- Keeps an 8 kg battery from jumping, and carries two electronic boxes above it.
- Datum: chassis top, at the middle of the battery; x across, y along.
- Battery: 180 × 250 mm, top at z 68, with a plug and cable on its side at x 96, y 90. A foam pad 6 mm thick on top should be squeezed by 2 mm.
- Chassis: M5 threads at x ±70, y ±143. Nuts of 8.7 mm diameter stand up at x ±40, y ±143. The opening ends at y ±131.
- Wheel driver, 430 g: four M4 screws, 142 × 70 mm apart, centred at y 45.
- Converter, 280 g: four M4 screws, 86 × 50 mm apart, centred at y −85.
- Upward jolt from the battery: 80 N.
- Dry interior; 60 a year.

A bridge in one piece does both jobs: a top, two legs at the battery's ends and two feet turned outward. It is laser-cut and bent from 2 mm 5052-H32, and stays bare inside the robot.

Battery and squeezed pad put the underside at 68 + 4 = 72 mm. The top is 170 mm wide, so the long sides stay open and the plug is free. It is 256 mm long, which leaves 1 mm between each leg and the battery.

An 80 N jolt in the middle gives at most 80 × 256/4 = 5,120 N mm. On a section of 170 × 2 mm that is 45 MPa, well below yield.

The feet have 5.5 mm holes for the M5 screws, and 11 mm holes that clear the nuts standing on the chassis. Eight clinch nuts in the top take the boxes, so both can be changed from above with the battery in place.

CAD program (CadQuery, mm):

```python
"""Battery cover. Holds the battery down, and carries wheel driver and converter. Heights are from the floor: the chassis top, the brief's datum, is at z = 103."""

import cadquery as cq

SKIN = 2  # thickness of the cover's sheet
PAN = 3  # thickness of the chassis
CLEAR = {3: 3.4, 4: 4.5, 5: 5.5, 6: 6.6, 8: 9}  # clearance holes, ISO 273
CLINCH = {3: (4.2, 6.3, 1.5), 4: (5.4, 7.9, 2), 5: (6.4, 8.7, 2)}  # shank, body and height of self-clinching nuts
CASTOR_H = 100
CHASSIS_Z = CASTOR_H + PAN
BATTERY, BATTERY_Z = (180, 250, 135), 36
WELL_X, WELL_Y, WELL_FOOT, PAD_T = BATTERY[0] / 2 + 3, BATTERY[1] / 2 + 3, 24, 6
COVER_Z = BATTERY_Z + BATTERY[2] + PAD_T * 2 / 3 + SKIN  # the pad is squeezed by a third
NUT_ROOM = 11


def corners(u, v, middle=(0, 0)):
    return [(middle[0] + a * u, middle[1] + b * v) for a in (-1, 1) for b in (-1, 1)]


WELL_SCREWS, COVER_SCREWS = corners(40, WELL_Y + 15), corners(70, WELL_Y + 15)
DRIVER_FEET = corners(142 / 2, 70 / 2, (0, 45))
CONVERTER_FEET = corners(86 / 2, 50 / 2, (0, -85))

x, y = WELL_X - 8, WELL_Y
foot_z = CHASSIS_Z + SKIN

# Half of the bent sheet, with an inside radius of one thickness
cover = (
    cq.Workplane("YZ")
    .moveTo(0, COVER_Z)
    .lineTo(y - 2 * SKIN, COVER_Z)
    .tangentArcPoint((y, COVER_Z - 2 * SKIN), relative=False)
    .lineTo(y, foot_z + SKIN)
    .tangentArcPoint((y + SKIN, foot_z), relative=False)
    .lineTo(y + WELL_FOOT, foot_z)
    .lineTo(y + WELL_FOOT, CHASSIS_Z)
    .lineTo(y + SKIN, CHASSIS_Z)
    .tangentArcPoint((y - SKIN, foot_z + SKIN), relative=False)
    .lineTo(y - SKIN, COVER_Z - 2 * SKIN)
    .tangentArcPoint((y - 2 * SKIN, COVER_Z - SKIN), relative=False)
    .lineTo(0, COVER_Z - SKIN)
    .close()
    .extrude(x, both=True)
    .mirror("XZ", union=True)
)

# Holes, all drilled from above
cover = (
    cover.copyWorkplane(cq.Workplane("XY", origin=(0, 0, COVER_Z)))
    .pushPoints(COVER_SCREWS)
    .hole(CLEAR[5])
    .pushPoints(WELL_SCREWS)
    .hole(NUT_ROOM)
    .pushPoints(DRIVER_FEET + CONVERTER_FEET)
    .hole(CLINCH[4][0])
)

result = cover
```
